- Middle piece of a robot's ankle: the shin's fork pitches on it and the foot rolls under it. 16 a year, in dust and grass.
- Datum: middle of the pitch axis; x forward, y sideways, z up.
- Two hardened journals, 10 across and 45 long, stay fixed in this part: one along y, one along x. The axes may lie up to 15 mm apart in height, roll below pitch.
- Lugs of fork and foot face it 14.1 mm from the middle on all four sides, with 1 mm thrust washers, 18 across, between. The fork's lugs end 13 mm below the pitch axis, the foot's 11 mm above the roll axis.
- Pitch stop at 43 degrees each way: the fork has flats 9 mm from the pitch axis.
- Roll stop at 23 degrees each way: the foot has a flat 18 mm below the roll axis, with buffers at y = ±23.
- Buffer discs of 10 x 4 are available for the pitch stop.
- Loads: 4 kN downward at push-off; 120 N m against a pitch stop.

If the two axes met, one journal would have to be cut into stubs, each held over a few millimetres. I drop the roll axis by 12 mm instead, and both journals run through the full 26 mm block. At 4 kN they press on their bores with about 15 MPa.

Only 2 mm of metal is left between the two bores, and both journals are pressed in. That calls for steel, so the cross is milled from 42CrMo4 and blackened.

The stops are part of the block. Two horns, 14 wide and 9 thick, reach forward and back at the top, each with a buffer sunk 21 mm from the axis. There 120 N m makes 5.7 kN, which bends the horn's root with about 240 MPa. At the bottom two wings reach out to y = ±31. Their undersides are bevelled by 23 degrees, so they land flat on the foot and not on an edge.

The part in FreeCAD (millimetres):

```python
"""Ankle cross."""

import math
import FreeCAD as App
import Part
from FreeCAD import Vector

ANKLE_HEIGHT = 50
LIMITS = {"hip pitch": (-45, 110), "hip roll": (-20, 45), "hip yaw": (-45, 45), "knee": (0, 130), "ankle pitch": (-40, 40),
          "ankle roll": (-20, 20), "waist": (-90, 90), "shoulder pitch": (-60, 170), "shoulder roll": (-10, 130),
          "arm yaw": (-90, 90), "elbow": (0, 130), "wrist roll": (-90, 90), "wrist pitch": (-60, 60),
          "neck yaw": (-90, 90), "neck pitch": (-45, 45)}
PRESS = 0.02
OVERRUN = 3
CROSS = 13
CROSS_H = 18
JOURNAL = 10
ROLL_DROP = 12
MOUTH = 0.3
WING = 31
WING_T = 7
ANKLE_BUFFER = (10, 4)
ANKLE_BUFFER_PROUD = 0.8
HORN_W, HORN_T, PITCH_BUFFERS = 14, 9, [(-21, 0), (21, 0)]
PAD_T = 4
SOLE_T = 8
ANKLE_BASE_T = 8
SOLE_TOP = PAD_T + SOLE_T - ANKLE_HEIGHT


def rounded_block(length, width, height, radius, z):
    """A block centred on the z axis, standing on z, with rounded upright edges."""
    block = Part.makeBox(length, width, height, Vector(-length / 2, -width / 2, z))
    return block.makeFillet(radius, [edge for edge in block.Edges if edge.BoundBox.ZLength > height / 2])


def slot(spacing, width, height, z):
    """An upright slot along x, centred on the z axis, standing on z."""
    x, r = spacing / 2, width / 2
    outline = Part.Wire([
        Part.LineSegment(Vector(-x, -r, z), Vector(x, -r, z)).toShape(),
        Part.Arc(Vector(x, -r, z), Vector(x + r, 0, z), Vector(x, r, z)).toShape(),
        Part.LineSegment(Vector(x, r, z), Vector(-x, r, z)).toShape(),
        Part.Arc(Vector(-x, r, z), Vector(-x - r, 0, z), Vector(-x, -r, z)).toShape(),
    ])
    return Part.Face(outline).extrude(Vector(0, 0, height))


def sink(part, spots, normal, diameter, depth):
    """Flat-bottomed holes from the spots, against the normal."""
    for spot in spots:
        part = part.cut(Part.makeCylinder(diameter / 2, depth, spot, normal * -1))
    return part


def ease(part, diameter, out):
    """A lead-in on those mouths of the bores of this diameter that lie so far out from z."""
    return part.makeChamfer(MOUTH, [edge for edge in part.Edges if isinstance(edge.Curve, Part.Circle)
                                    and abs(2 * edge.Curve.Radius - diameter) < 1e-3
                                    and math.hypot(edge.Curve.Center.x, edge.Curve.Center.y) > out - 0.1])


bottom, landing = -CROSS_H / 2 - ROLL_DROP, SOLE_TOP + ANKLE_BASE_T + ROLL_DROP

part = rounded_block(2 * CROSS, 2 * CROSS, CROSS_H + ROLL_DROP, 4, bottom)
horns = slot(math.dist(*PITCH_BUFFERS), HORN_W, HORN_T, CROSS_H / 2 - HORN_T)
wings = rounded_block(2 * CROSS, 2 * WING, WING_T, 2, bottom)
part = part.fuse(horns).removeSplitter()
part = part.fuse(wings).removeSplitter()

part = sink(part, [Vector(x, y, CROSS_H / 2) for x, y in PITCH_BUFFERS], Vector(0, 0, 1),
            ANKLE_BUFFER[0] + 1, ANKLE_BUFFER[1] - ANKLE_BUFFER_PROUD)

for way in (-1, 1):  # each wing's tip is bevelled to the foot's flat at the stop
    foot = Part.makeBox(3 * CROSS, 3 * WING, CROSS_H, Vector(-1.5 * CROSS, -1.5 * WING, landing - CROSS_H))
    foot.rotate(Vector(0, 0, 0), Vector(1, 0, 0), way * (LIMITS["ankle roll"][1] + OVERRUN))
    foot.translate(Vector(0, 0, -ROLL_DROP))
    part = part.cut(foot)

part = sink(part, [Vector(0, -CROSS, 0)], Vector(0, -1, 0), JOURNAL - PRESS, 2 * CROSS)
part = sink(part, [Vector(CROSS, 0, -ROLL_DROP)], Vector(1, 0, 0), JOURNAL - PRESS, 2 * CROSS)
part = ease(part.removeSplitter(), JOURNAL - PRESS, CROSS)

result = part
Part.show(result)
```
